Behind the glossy white front bumper of a robot vacuum, 100,000 a year, this part carries a curved sensor board and takes the screws of the bumper's lower rail, so that no boss marks the visible wall. Sizes are in mm from the bumper's axis and the floor, with bearings from straight ahead. The wall's inner face has a radius of 161.7 at z 18.5 and leans in by 0.6 degrees going up. The board spans radii 151.5 to 161 and ±67.8 degrees, with its underside at z 52 and screws at radius 158.2, ±29.5 and ±59.5 degrees. Under it hang lamp and receiver pairs, 6.6 apart, at ±5, ±22, ±37, ±54 and ±65 degrees, and two receivers 7.6 apart at 0; no light may pass directly from a lamp to its receiver. Two plugs of 1.5 pitch enter the board from below at radius 157.7, on the robot's left: a 12-way one at 13.3 degrees and a 3-way one at 43. The rail's 2.2 screws come up at z 18.5, radius 159.7, ±9, ±48.5 and ±84.5 degrees. On the robot's left, beyond 68 degrees, the space above z 32 is taken. Two levers press on the inside at about ±25 degrees, z 36 to 39, with about 1 N each.

The part is a thin lining cemented to the bumper, moulded in black ABS, which bonds well and stops stray light. Its wall is 1.2 mm thick, follows the bumper's lean, and gives the levers a smooth face.

A shelf at z 44.5 carries four bosses for the board. Between each lamp and its receiver stands a vane 1.4 mm thick that reaches up to the board, and one more parts the two middle receivers.

Six bosses for the rail stand at the foot, up to z 27. The shelf would shut the mould off from their tops. So the wall and shelf are notched above the four inner ones, and above z 27 they end at about 67.5 degrees, before the outer ones, which also clears the occupied space. The mould then opens straight up and down without slides. The notches' sides lean 3 degrees, because the mould halves shut on each other there.

The part in build123d (millimetres):

```python
"""Eye holder. A black lining of the bumper: it carries the sensor board, parts each lamp from its receiver, and keeps all bosses off the glossy wall"""

import math
from build123d import *

DRAFT = 0.6
SHUT_OFF = 3  # the draft of edges along which the two halves of a mould shut on each other
BOSS_D = 5
PILOT_D = 1.7
BUMPER_R = 164
BUMPER_FOOT = 18.5
BUMPER_WALL = 2.3
RETAINER_BEARINGS, RETAINER_SCREW_R = (-84.5, -48.5, -9, 9, 48.5, 84.5), 159.7
EYE_BEARINGS = (-65, -54, -37, -22, -5, 5, 22, 37, 54, 65)
HOLDER_ARC, HOLDER_WALL, HOLDER_BOSS_TOP, SHELF_Z = 88, 1.2, 27, 44.5
SENSOR_BOARD_Z, SENSOR_BOARD_BEARINGS, SENSOR_BOARD_SCREW_R = 52, (-59.5, -29.5, 29.5, 59.5), 158.2
GATE_ROOM = 0.55  # between a gate's stub and the piece beside it


def outline(*points, r=0):
    with BuildSketch() as sketch:
        Polygon(*points, align=None)
        if r:
            fillet(sketch.vertices(), r)
    return sketch.sketch


def rect(x0, x1, y0, y1, r=0):
    return outline((x0, y0), (x1, y0), (x1, y1), (x0, y1), r=r)


def discs(d, *places):
    with BuildSketch() as sketch:
        with Locations(*(places or [(0, 0)])):
            Circle(d / 2)
    return sketch.sketch


def path(*steps):
    """A closed outline: (x, y) is a line to that point, (x, y, r) an arc; r > 0 turns right."""
    with BuildSketch() as sketch:
        with BuildLine():
            for a, b in zip(steps, steps[1:] + steps[:1]):
                RadiusArc(a[:2], b[:2], b[2]) if len(b) > 2 else Line(a[:2], b[:2])
        make_face()
    return sketch.sketch


def polar(r, angle, centre=(0, 0)):
    return centre[0] + r * math.cos(math.radians(angle)), centre[1] + r * math.sin(math.radians(angle))


def bearing(r, angle, y=0):
    """A point at an angle from straight ahead, toward the robot's left."""
    return polar(r, angle - 90, (0, y))


def wedge(a0, a1, y=0):
    return outline((0, y), *[bearing(300, a0 + (a1 - a0) * k / 4, y) for k in range(5)])


def sector(r0, r1, a0, a1, y=0):
    return (discs(2 * r1, (0, y)) - discs(2 * r0, (0, y))) & wedge(a0, a1, y)


def both(shape):
    """A sketch, or a list of points, with its mirror image on the robot's other side."""
    return shape + ([(-x, y) for x, y in shape] if isinstance(shape, list) else shape.mirror(Plane.YZ))


def prism(sketch, z0, z1, draft=None, on=Plane.XY):
    """The sketch at z0, drawn out to z1, narrowing by the draft; faces up to 3 high need none."""
    draft = (DRAFT if abs(z1 - z0) > 3 else 0) if draft is None else draft
    way, solids = on.z_dir * math.copysign(1, z1 - z0), []
    for face in sketch.faces():
        solid = Solid.extrude(on.offset(z0) * face, way * abs(z1 - z0))
        sides = [f for f in solid.faces() if abs(f.normal_at().dot(way)) < 0.5]
        solids.append(solid.draft(sides, Plane(on.offset(z0).origin, z_dir=way), draft) if draft else solid)
    return Part(solids) if len(solids) > 1 else solids[0]


def revolved(profile, y=0):
    """A profile of (radius, z), turned about an upright axis."""
    return Solid.revolve((Plane.XZ * profile.face()), 360, Axis.Z).rotate(Axis.Z, 90).translate((0, y, 0))


def pad(sketch, z0, z1, draft=None, on=Plane.XY):
    add(prism(sketch, z0, z1, draft, on))


def pocket(sketch, z0, z1, draft=None, on=Plane.XY):
    add(prism(sketch, z0, z1, draft, on), mode=Mode.SUBTRACT)


def trim(sketch, z0, z1, draft=None, on=Plane.XY):
    add(prism(sketch, z0, z1, draft, on), mode=Mode.INTERSECT)


def turn(*profile, y=0, mode=Mode.ADD):
    add(revolved(path(*profile), y), mode=mode)


def post(places, root, tip, d=BOSS_D):
    """Drafted posts that are d across at the tip."""
    return prism(discs(d, *places), tip, root, -DRAFT)


def hole(places, d, z0, z1):
    return prism(discs(d, *places), z0, z1, 0)


def cored(places, d, mouth, end):
    """Holes left by drafted core pins, d across at half their depth."""
    return prism(discs(d + abs(end - mouth) * math.tan(math.radians(DRAFT)), *places), mouth, end, DRAFT)


def bosses(places, root, tip, depth=7.5, d=BOSS_D, pilot=PILOT_D):
    """Screw bosses with pilot holes from the tip."""
    add(post(places, root, tip, d))
    add(cored(places, pilot, tip, tip + math.copysign(depth, root - tip)), mode=Mode.SUBTRACT)


bumper_outside = lambda z: BUMPER_R - (z - BUMPER_FOOT) * math.tan(math.radians(DRAFT))
bumper_inside = lambda z: bumper_outside(z) - BUMPER_WALL
RETAINER_SCREWS = [bearing(RETAINER_SCREW_R, a) for a in RETAINER_BEARINGS]
SENSOR_BOARD_SCREWS = [bearing(SENSOR_BOARD_SCREW_R, a) for a in SENSOR_BOARD_BEARINGS]


def holder_notches(by=0):
    """Above the rail's four inner bosses, and at both ends, above the outer two; the left end also clears the occupied space."""
    half, floor = 1.25 + math.degrees(by / RETAINER_SCREW_R), HOLDER_BOSS_TOP - by
    over_bosses = [prism(sector(RETAINER_SCREW_R - 3.4 - by, 170, a - half, a + half), floor, SHELF_Z + 1, -SHUT_OFF) for a in RETAINER_BEARINGS[1:-1]]
    return over_bosses + [prism(both(sector(140, 170, SENSOR_BOARD_ARC + 1 - half, 100)), floor, SHELF_Z + 1, -SHUT_OFF)]


BUMPER_SOCKET = 13.3
WALL_SOCKET = 43
SENSOR_SOCKET_R = 157.7
SENSOR_BOARD_ARC, SENSOR_BOARD_R = 67.8, (151.5, 161)

foot, top, inner = bumper_inside(BUMPER_FOOT) - 0.03, bumper_inside(SHELF_Z) - 0.03, SENSOR_BOARD_R[0]
with BuildPart() as piece:
    turn((foot, BUMPER_FOOT), (top, SHELF_Z), (inner, SHELF_Z), (inner, SHELF_Z - HOLDER_WALL), (top - HOLDER_WALL, SHELF_Z - HOLDER_WALL), (foot - HOLDER_WALL, BUMPER_FOOT))
    trim(wedge(-HOLDER_ARC, HOLDER_ARC), BUMPER_FOOT, SHELF_Z, SHUT_OFF)
    add(holder_notches(), mode=Mode.SUBTRACT)
    add(post(RETAINER_SCREWS, HOLDER_BOSS_TOP, BUMPER_FOOT, 4.6) & hole([(0, 0)], 2 * foot - 1, BUMPER_FOOT, SHELF_Z))
    add(cored(RETAINER_SCREWS, PILOT_D, BUMPER_FOOT, HOLDER_BOSS_TOP - 1), mode=Mode.SUBTRACT)
    add([prism(rect(-0.7, 0.7, 0.1 - top, -inner - 2).rotate(Axis.Z, angle), SHELF_Z, SENSOR_BOARD_Z) for angle in (0, *EYE_BEARINGS)])
    # A flat keeps the gate's stub out of the glued joint, and the wall behind it is made up to its thickness
    pad(rect(-13.8, 13.8, 0.6 - top, GATE_ROOM + HOLDER_WALL - top), SHELF_Z - 0.5, BUMPER_FOOT)
    pocket(rect(-15, 15, -170, GATE_ROOM - foot), BUMPER_FOOT, SENSOR_BOARD_Z + 1, -DRAFT)
    bosses(SENSOR_BOARD_SCREWS, SHELF_Z, SENSOR_BOARD_Z, 6.5, 4.6)
    for angle, half in ((BUMPER_SOCKET, 3.7), (WALL_SOCKET, 1.5)):  # for the two plugs
        pocket(sector(SENSOR_SOCKET_R - 3, top - HOLDER_WALL - 0.1, angle - half, angle + half), SHELF_Z - 2, SHELF_Z + 0.5)

result = piece.part
```
